Where two wrist axes of a desktop robot cross at right angles, this half shell (3,000 a year) links them; x runs out along the first axis and z up the second, from their crossing. A neck 37.6 mm across ends at x -28.1, and its 3 mm lugs, centred on z 0, have holes for 2 mm screws at x -23.5, y ±13; a 32 x 4 mm bearing ends at z 35, over a servo with its horn at z 24, a 12 mm boss round its output, case top at z 18.5, width 12.1 mm and fixing lugs whose upper faces lie at z 13.5, with holes at x 8.3 and -19.5. A cover closes the side below z 0, rising to z 11.5 past the second axis, with a 2 mm screw at x 12.9, z 9; a flat lead with an 8.6 x 1.7 mm plug runs through, a 7.9 x 4.8 mm socket lies beside the servo, and the joint, whose hub is 16.4 mm across below the bearing, turns 165 degrees to each side and sees 0.44 N m.

Everything in this shell is put in from the cover's side or from the bearing's mouth. So it moulds in PC-ABS with a straight pull along the second axis, and only the bearing's seat and the servo's pilot are milled afterwards.

A 2 mm deck crosses the barrel 16.5 mm below its mouth. A bored pilot in the deck centres the servo's output on the bearing, and two bosses under it take the servo's lugs. At stall each of their screws takes 0.44 / 0.0278 = 16 N of side load. Above the deck a smooth chamber with ribs holds the lead in a coil, so the joint can turn without pulling on it. A window lets the plug through.

At the neck two bosses end at z 1.5, on the face of the lugs, and their screws go in before the cover is fitted. Another boss meets the cover's screw at z 9. A stepped rib beside the servo cradles the socket, which is bedded in silicone.

CAD program (FreeCAD, mm):

```python
"""Wrist shell."""

import math
import FreeCAD as App
import Part
from FreeCAD import Vector

WRIST_OFFSET = 64.6
WALL = 2
RIB = 1.2
DRAFT, LEAST = 0.7, 0.55  # degrees: on walls, and in holes and on seats
SEAM = 0.1  # between a shell and its cover
LEAD_IN = 0.4
PILOT, PILOT_DEPTH = 1.6, 7.5  # for 2 mm tapping screws
BOSS = 4.4


class SMALL:
    """The parts of the small joint; depths are below the mouth of the barrel that holds the servo."""

    outside = 32  # bearing 6705
    width = 4
    deck = 16.5  # depth of the face that the servo's case bears on
    drum = 16.4  # diameter of the hub behind the bearing, which the lead winds on
    boss = 12  # round the servo's output; it centres the servo in the deck
    window = (9, 4.8)  # in the deck, for the lead and its plug: length, width
    window_r = 12  # how far off the axis it lies in the deck
    ribs = 6  # on the deck, which carry the lead's coil


BOND = 0.06  # on the diameter round an outer ring, for epoxy: warm plastic grows away from steel, and would lose a press fit
BOSS_PLAY = 0.06
LEDGE = 0.8
COIL_ROOM = 5
MINI_LUG_DEPTH = 5
MINI_HOLES = [(8.3, 0), (-19.5, 0)]
INLINE_SOCKET = (7.9, 4.8, 9)  # width, height, length; in a socket on a lead


def across(x, radius):
    """The section of an open end of the tube."""
    return ((x, radius), (x, -radius), radius)


def mitre(x, tube, barrel, sides=0.45):
    """The section where the tube turns into a barrel, which swells toward it from its mouth: by SWELL in its plane, and by sides across."""
    return ((x - barrel - SWELL, tube), (x + barrel + SWELL, -tube), max((tube + barrel) / 2, barrel + sides))


def mouth(x, z, radius):
    """The section of a barrel's end."""
    return ((x - radius, z), (x + radius, z), radius)


FORE_MOUTH = 31
WRIST_R, WRIST_MOUTH, WRIST_RING = 18.8, 35, 5.5
WRIST_END = FORE_MOUTH + WRIST_RING + SEAM - WRIST_OFFSET
SWELL = 0.75  # of a barrel from its mouth to the mitre, for draft
SMALL_TONGUE = 11.5
# (inner point, outer point, half width), at each open end and at the mitre
WRIST_SECTIONS = (across(WRIST_END, WRIST_R), mitre(0, WRIST_R + 0.2, WRIST_R, 0.75), mouth(0, WRIST_MOUTH, WRIST_R))
WRIST_BLEND = (5, 26, 29)  # at the mitre: (inside, outside before it, outside after it)
COVER_SCREW_SMALL = 12.9
BOSS_LENGTH = 9.5  # below a deck
INDEX_WIDTH, INDEX_LENGTH, INDEX_DEPTH = 2.5, 4.2, 0.35  # the zero marks on both sides of every joint
LUG = 3  # thickness of the neck's two lugs, which carry this shell
WRIST_LUG_RISE = 4.5
WRIST_LUG_Y = 13
INLINE_AT = (-11.5, -8.9, 6)  # the mouth of the socket for the servo's lead, beside the servo

ORIGIN, X, Z = Vector(0, 0, 0), Vector(1, 0, 0), Vector(0, 0, 1)


def slope(length, degrees=DRAFT):
    return abs(length) * math.tan(math.radians(degrees))


def post(x, y, start, end, d):
    """A round boss, pin or hole along z: d across at start, widening toward end."""
    return Part.makeCone(d / 2, d / 2 + slope(end - start), abs(end - start),
                         Vector(x, y, start), Vector(0, 0, math.copysign(1, end - start)))


def rectangle(x0, x1, y0, y1, z, r):
    """A level outline, with corners of radius r."""
    if not r:
        return Part.makePolygon([Vector(x0, y0, z), Vector(x1, y0, z), Vector(x1, y1, z), Vector(x0, y1, z), Vector(x0, y0, z)])
    centres = [(x1 - r, y0 + r, 270), (x1 - r, y1 - r, 0), (x0 + r, y1 - r, 90), (x0 + r, y0 + r, 180)]
    arcs = [Part.makeCircle(r, Vector(x, y, z), Z, angle, angle + 90) for x, y, angle in centres]
    edges = []
    for arc, following in zip(arcs, arcs[1:] + arcs[:1]):
        edges += [arc, Part.makeLine(arc.Vertexes[-1].Point, following.Vertexes[0].Point)]
    return Part.Wire(edges)


def block(xs, ys, start, end, draft=DRAFT, corner=0):
    """A rib, pad or pocket along z: xs by ys at start, widening toward end."""
    grow = slope(end - start, draft)
    outlines = []
    for z, more in ((start, 0), (end, grow)):
        x0, x1, y0, y1 = min(xs) - more, max(xs) + more, min(ys) - more, max(ys) + more
        outlines.append(rectangle(x0, x1, y0, y1, z, corner + more if corner else 0))
    if draft:
        return Part.makeLoft(outlines, True, True)
    return Part.Face(outlines[0]).extrude(Vector(0, 0, end - start))


def turned(*profile):
    """A body of revolution about z from (radius, z) corners."""
    points = [Vector(r, 0, z) for r, z in profile]
    return Part.Face(Part.makePolygon(points + points[:1])).revolve(ORIGIN, Z, 360)


def about(centre, size):
    return (centre - size / 2, centre + size / 2)


def skin(wall=0.0):
    """The link's outer body, or with wall the room in it: straight tubes, and a parabolic blend over the mitre."""
    rows = []
    for (xi, zi), (xo, zo), half in WRIST_SECTIONS:
        dx, dz = (math.copysign(wall, b - a) if a != b else 0 for a, b in ((xi, xo), (zi, zo)))
        sunk = wall if zi == zo else 0  # a barrel's end is closed
        past = 1 if xi == xo and wall else 0  # the tube's end is open
        rows.append((Vector(xi + dx - past, 0, zi + dz - sunk), Vector(xo - dx - past, 0, zo - dz - sunk), half - wall))

    def toward(corner, other, inner, outer):
        i = (inner + wall) / (other[0] - corner[0]).Length
        o = (outer - wall) / (other[1] - corner[1]).Length
        return (corner[0] + (other[0] - corner[0]) * i, corner[1] + (other[1] - corner[1]) * o,
                corner[2] + (other[2] - corner[2]) * (i + o) / 2)

    before, corner, after = rows
    inner, outer_in, outer_out = WRIST_BLEND
    start, end = toward(corner, before, inner, outer_in), toward(corner, after, inner, outer_out)
    spans = [[before, start], [start, corner, end], [end, after]]

    round_half = [1, 1 / 3, 1 / 3, 1]  # the weights that make four poles a true half ellipse

    def poles(row, side):
        bulge = Vector(0, 2 * side * row[2], 0)
        return [row[0], row[0] + bulge, row[1] + bulge, row[1]]

    def side_face(span, side):
        surface = Part.BezierSurface()
        surface.increase(len(span) - 1, 3)
        for i, row in enumerate(span, 1):
            for j, (pole, weight) in enumerate(zip(poles(row, side), round_half), 1):
                surface.setPole(i, j, pole, weight)
        return surface.toShape()

    def half_ellipse(row, side):
        curve = Part.BezierCurve()
        curve.setPoles(poles(row, side))
        curve.setWeight(2, round_half[1])
        curve.setWeight(3, round_half[2])
        return curve.toShape()

    sides = [side_face(span, side) for span in spans for side in (1, -1)]
    ends = [Part.Face(Part.Wire([half_ellipse(row, side) for side in (1, -1)])) for row in (before, after)]
    sewn = Part.makeCompound(sides + ends)
    sewn.sewShape()
    return Part.makeSolid(sewn.Shells[0])


def cover_side(reach=200):
    """All that lies on the cover's side of the seam, which follows the link's widest line."""
    y = -reach / 2
    foot, top = Vector(-SMALL_TONGUE - 5, y, 0), Vector(0, y, SMALL_TONGUE)
    curve = Part.BezierCurve()
    curve.setPoles([foot, Vector(-3, y, 0), top])
    rest = Part.makePolygon([top, Vector(reach / 2, y, SMALL_TONGUE), Vector(reach / 2, y, -reach),
                             Vector(-reach, y, -reach), Vector(-reach, y, 0), foot])
    return Part.Face(Part.Wire([curve.toShape()] + rest.Edges)).extrude(Vector(0, reach, 0))


def inside(features):
    """Bosses and ribs, trimmed where they run into the link's wall."""
    body = skin(WALL / 2)
    return [solid for feature in features for solid in feature.common(body).Solids]


def pilot(x, y, start, depth=PILOT_DEPTH):
    """The cored hole for a tapping screw that enters at start and runs upward, with its lead-in."""
    rim, r = PILOT / 2 + LEAD_IN * 0.75, PILOT / 2 + slope(3, LEAST)
    hole = turned((0, -0.3), (rim, -0.3), (rim, 0), (r, LEAD_IN), (r - slope(depth, LEAST), depth), (0, depth))
    return hole.translated(Vector(x, y, start))


def index_marks(z, radius, turns, length=INDEX_LENGTH):
    """Round-ended zero marks on a barrel, open toward its end at z."""
    floor, start, end = radius - INDEX_DEPTH, z - length, z + length
    slot = block(about(0, INDEX_WIDTH), (start, end), radius - 2, radius + 4, 0, INDEX_WIDTH / 2 - 0.05)
    slot = slot.rotated(ORIGIN, X, 90).rotated(ORIGIN, Z, 90)
    mark = slot.cut(post(0, 0, end + 1, start - 1, 2 * (floor - slope(length + 1))))
    return [mark.rotated(ORIGIN, Z, turn) for turn in turns]


def bearing_cup(joint, top):
    """The hollow of a servo's barrel: the bearing's seat, and under it a smooth chamber where the lead lies on edge on ribs, coiled like a clock spring."""
    r, seat, floor = (joint.outside + BOND) / 2, top - joint.width, top - joint.deck + WALL
    chamber = joint.outside / 2 - LEDGE
    bore = turned((0, floor), (chamber - slope(seat - floor), floor), (chamber, seat), (r, seat),
                  (r, top - LEAD_IN), (r + LEAD_IN, top), (r + LEAD_IN, top + 1), (0, top + 1))
    rib = block((joint.drum / 2 + 0.4, r), about(0, RIB), seat - COIL_ROOM, floor - 1)
    return bore.cut([rib.rotated(ORIGIN, Z, 90 + 360 * (k + 0.5) / joint.ribs) for k in range(joint.ribs)])


def small_servo_bosses(deck):
    return [post(x, y, deck - MINI_LUG_DEPTH, deck + 6, BOSS - 0.3) for x, y in MINI_HOLES]


def deck_holes(joint, top):
    """Through a barrel's deck: the pilot for the servo's output boss, milled in line with the bearing's seat, and the window for the lead."""
    deck, (length, width), r = top - joint.deck, joint.window, (joint.boss + BOSS_PLAY) / 2
    opening = turned((0, deck - 0.1), (r + LEAD_IN, deck - 0.1), (r, deck + LEAD_IN - 0.1), (r, deck + WALL + 1), (0, deck + WALL + 1))
    opening = opening.cut(small_servo_bosses(deck))
    return [opening, block(about(0, length), about(joint.window_r, width), deck - 0.5, deck + WALL + 1, 0, 1)]


def small_servo_mount(joint, top):
    """The deck across a barrel, bosses for the servo's lugs, and the boss for the screw of a cover that has a tongue."""
    deck = top - joint.deck
    return [post(0, 0, deck, top, joint.outside + 3 * WALL), *small_servo_bosses(deck),
            post(COVER_SCREW_SMALL, 0, deck - BOSS_LENGTH, deck + 1, BOSS),
            block((MINI_HOLES[0][0], COVER_SCREW_SMALL), about(0, 3), deck - MINI_LUG_DEPTH + 0.3, deck + 1)]


def small_servo_holes(joint, top):
    lugs = top - joint.deck - MINI_LUG_DEPTH
    return [pilot(x, y, lugs, 5.5) for x, y in MINI_HOLES]


def wrist_lugs(end):
    """Where the screws pass through the neck's lugs, in the link whose tube ends at x = end."""
    return [(end + WRIST_LUG_RISE, side * WRIST_LUG_Y) for side in (-1, 1)]


def lug_bosses(end):
    return [block(about(x, BOSS - 0.4), (y - math.copysign(BOSS / 2, y), 2 * y), LUG / 2, WRIST_R, corner=1.5) for x, y in wrist_lugs(end)]


def lug_pilots(end):
    return [pilot(x, y, LUG / 2) for x, y in wrist_lugs(end)]


def socket_cradle():
    """A rib with a step in it, in which the socket for the servo's lead is bedded in silicone."""
    (x, y, z), (width, height, length) = INLINE_AT, INLINE_SOCKET
    xs, side = about(x - length / 2, 2 * RIB), y - height / 2
    return [block(xs, (y + 1, -WRIST_R), z + width / 2, WRIST_R), block(xs, (side - 0.05, -WRIST_R), z + 1, z + width / 2 + 0.5, LEAST)]


def make_wrist_shell():
    shell = skin().cut([skin(WALL), cover_side()])
    shell = shell.fuse(inside(small_servo_mount(SMALL, WRIST_MOUTH) + lug_bosses(WRIST_END) + socket_cradle()))
    shell = shell.removeSplitter()
    shell = shell.cut(bearing_cup(SMALL, WRIST_MOUTH))
    shell = shell.cut(deck_holes(SMALL, WRIST_MOUTH) + small_servo_holes(SMALL, WRIST_MOUTH))
    shell = shell.cut([pilot(COVER_SCREW_SMALL, 0, WRIST_MOUTH - SMALL.deck - BOSS_LENGTH), *lug_pilots(WRIST_END)])
    shell = shell.cut(index_marks(WRIST_MOUTH, WRIST_R, (0, 180)))
    return shell.removeSplitter()


result = make_wrist_shell()
Part.show(result)
```
